One part has to carry a robot's 170 g head, turn it and let it nod: it runs in two bearings of 15 mm bore at z 97.5 to 101.5 and 107 to 111 mm, takes a gear at z 92.6 to 97.2 held by a 15 × 1 circlip below, and rests at z 113 on a spacer above the upper bearing. The nod axis lies along x at z 130, where a servo 12.2 mm wide, whose ears reach down to z 119, ends in a 21-tooth, 4.8 mm spline at x 20.3; the head bears on two 5.4 mm pins, one turning in this part near x -19, the other fixed in it from x 21.8 to 24.8. Two leads with plugs 8.6 mm across pass up the middle, a hand puts 70 N down on the head or 30 N against the face at z 152.5, the drives stall at 0.18 N·m, and 10,000 are needed a year.

Spindle and fork could be two parts, but their joint would sit close to where bending is greatest. I mould them as one in PA6-GF30, for stiffness.

The plugs set the bore at 9 mm, and the bearings set the outside. At the upper bearing 30 N × 43.5 mm acts on a section modulus of 275 mm³, which gives 5 MPa.

A moulded spindle isn't accurate enough for a direct bearing fit. It is 14.85 mm across, with eight fine ribs to 15.2 mm that flatten as the bearings are pressed on. Two flats, 13.4 mm apart, drive the gear, and a groove takes the circlip.

The fork's cheeks are 2.8 mm thick and 11 mm wide, with the servo between them. One cheek holds the spline socket and, in line with it, the fixed pin's seat. The other has a running bore for the second pin. These holes cross the spindle's axis, so the tool parts lengthwise and uses slides for the bores.

CAD program (build123d, mm):

```python
"""Neck yoke."""

import math
from build123d import *

PIN_DRAFT = 0.55
CLEAR = 2.3
WELL = 4.4
CRUSH = 0.2
LEAD_IN = 0.4
SERVO_HOLES = (8.6, -19.2)
SERVO_COLLAR_Z = 10.8
SERVO_TIP = 13.8
SPLINE_D, SPLINE_TEETH, SPLINE_GRIP = 4.8, 21, 2.5  # 21-tooth micro servo spline
PITCH_Z = 130
BEARING_BORE = 15
BEARING_W = 4
BEARING_ZS = (97.5, 107)
SPINDLE_D = 14.85
JOURNAL_D, JOURNAL_RIBS, JOURNAL_CREST = BEARING_BORE + CRUSH, 8, 0.2  # over fine ribs, which flatten and leave a thin ring round
TOWER_FOOT = BEARING_ZS[0]
GEAR_Z = 92.6
GEAR_W = 4
SPINDLE_FOOT, SPINDLE_BORE, SPINDLE_FLATS = GEAR_Z - 2.5, 9, 13.4
CLIP_GROOVE = 14.3
CLIP_SLOT = 1.1
YOKE_FOOT, YOKE_FLOOR, YOKE_HALF, CHEEK_T, CHEEK_R = 113, 116, 20.6, 2.8, 5.5
PITCH_SERVO_X = YOKE_HALF - CHEEK_T + SPLINE_GRIP - SERVO_TIP
SOCKET_FACE = PITCH_SERVO_X + SERVO_TIP + GEAR_W - SPLINE_GRIP
PIVOT_D = 5.4
PIVOT_PLAY = 0.14
PIVOT_GRIP = 3
PITCH_SERVO = Plane((PITCH_SERVO_X, 0, PITCH_Z), x_dir=(0, 0, -1), z_dir=(1, 0, 0)).location


def polar(r, angle):
    return r * math.cos(math.radians(angle)), r * math.sin(math.radians(angle))


def rod(start, end, d, draft=0.0):
    """A pin, boss or hole of diameter d at its start; it widens toward its end by the draft."""
    way = Vector(end) - Vector(start)
    at = Plane(Vector(start), z_dir=way)
    if not draft:
        return Solid.make_cylinder(d / 2, way.length, at)
    return Solid.make_cone(d / 2, d / 2 + way.length * math.tan(math.radians(draft)), way.length, at)


def post(x, y, z0, z1, d, draft=0.0):
    return rod((x, y, z0), (x, y, z1), d, draft)


def block(xs, ys, zs):
    return Solid.make_box(*(abs(b - a) for a, b in (xs, ys, zs)), Plane((min(xs), min(ys), min(zs))))


def turned(profile):
    """A body of revolution about z from points (r, z), or (r, z, radius) for a rounded corner."""
    face = Face(Wire.make_polygon([(r, 0, z) for r, z, *_ in profile]))
    for r, z, radius in (point for point in profile if len(point) > 2):
        face = face.fillet_2d(radius, face.vertices().sort_by_distance((r, 0, z))[:1])
    return Solid.revolve(face, 360, Axis.Z)


def spline_socket(z0, z1):
    """The room for a servo's spline."""
    root, tip, half = SPLINE_D / 2 - 0.2, SPLINE_D / 2 + 0.02, 360 / SPLINE_TEETH / 2
    points = [(*polar(r, 2 * half * k + share * half), z0) for k in range(SPLINE_TEETH) for r, share in ((tip, -0.4), (root, -0.25), (root, 0.25), (tip, 0.4))]
    return Solid.extrude(Face(Wire.make_polygon(points)), (0, 0, z1 - z0))


def spindle_flats(play, z0, z1):
    return [block((-9, 9), (way * (SPINDLE_FLATS + play) / 2, way * 9), (z0, z1)) for way in (1, -1)]


def driver_way(z, end):
    """In line with a screw in one of the pitch servo's ears."""
    return rod((PITCH_SERVO_X + 1, 0, z), (end, 0, z), WELL - 0.2)


def yoke_holes():
    """In the cheek at the servo's output: the trunnion's seat, and the way to the lower ear's screw."""
    return [rod((SOCKET_FACE, 0, PITCH_Z), (30, 0, PITCH_Z), PIVOT_D + 0.05, PIN_DRAFT), driver_way(PITCH_Z - SERVO_HOLES[0], 30)]


def journal_ribs(z0, z1):
    """Ribs along the spindle, with flanks of 45 degrees that leave its mould; each starts with a ramp."""
    crest, flank = JOURNAL_CREST / 2, 0.4
    section = lambda r, z: Wire.make_polygon([(r, -crest, z), (r, crest, z), (r - flank, crest + flank, z), (r - flank, -crest - flank, z)])
    rib = Solid.make_loft([section(SPINDLE_D / 2 - 0.05, z0), section(JOURNAL_D / 2, z0 + 0.8), section(JOURNAL_D / 2, z1)], ruled=True)
    return [Rot(0, 0, 360 * k / JOURNAL_RIBS) * rib for k in range(JOURNAL_RIBS)]


r, inner, knee = SPINDLE_D / 2, YOKE_HALF - CHEEK_T, YOKE_FOOT + 8
half = [(14, YOKE_FOOT), (YOKE_HALF, knee), (YOKE_HALF, PITCH_Z + CHEEK_R), (inner, PITCH_Z + CHEEK_R), (inner, knee + 1.3), (12.6, YOKE_FLOOR)]
with BuildPart() as yoke:
    with BuildSketch(Plane.XZ):
        Polygon(*half, *[(-x, z) for x, z in half[::-1]], align=None)
    extrude(amount=CHEEK_R, both=True, taper=PIN_DRAFT)
    add(block((-30, 30), (-9, 9), (PITCH_Z, PITCH_Z + 9)) - rod((-30, 0, PITCH_Z), (30, 0, PITCH_Z), 2 * CHEEK_R - 0.1), mode=Mode.SUBTRACT)
    add(turned([(0, SPINDLE_FOOT), (r - LEAD_IN, SPINDLE_FOOT), (r, SPINDLE_FOOT + LEAD_IN), (r, GEAR_Z - CLIP_SLOT), (CLIP_GROOVE / 2, GEAR_Z - CLIP_SLOT), (CLIP_GROOVE / 2, GEAR_Z), (r, GEAR_Z),
                (r, YOKE_FOOT), (r + 1.1, YOKE_FOOT), (r + 1.1, YOKE_FLOOR - 0.6), (r - 1, YOKE_FLOOR + 0.2), (0, YOKE_FLOOR + 0.2)]))
    add(spindle_flats(0, SPINDLE_FOOT - 1, TOWER_FOOT + 0.2), mode=Mode.SUBTRACT)
    add(journal_ribs(TOWER_FOOT + 0.3, TOWER_FOOT + BEARING_W) + journal_ribs(BEARING_ZS[1], YOKE_FOOT))  # the upper bearing sizes the lower ribs to a light fit
    add(post(0, 0, YOKE_FLOOR + 1, SPINDLE_FOOT - 1, SPINDLE_BORE, PIN_DRAFT), mode=Mode.SUBTRACT)
    add(rod((SOCKET_FACE + PIVOT_GRIP, 0, PITCH_Z), (YOKE_HALF - 0.5, 0, PITCH_Z), PIVOT_D + 3.6, 5))
    add(yoke_holes(), mode=Mode.SUBTRACT)
    add([PITCH_SERVO * spline_socket(SERVO_COLLAR_Z - 1, SERVO_TIP), rod((0, 0, PITCH_Z), (30, 0, PITCH_Z), CLEAR), rod((-30, 0, PITCH_Z), (0, 0, PITCH_Z), PIVOT_D + PIVOT_PLAY)], mode=Mode.SUBTRACT)

result = yoke.part
```
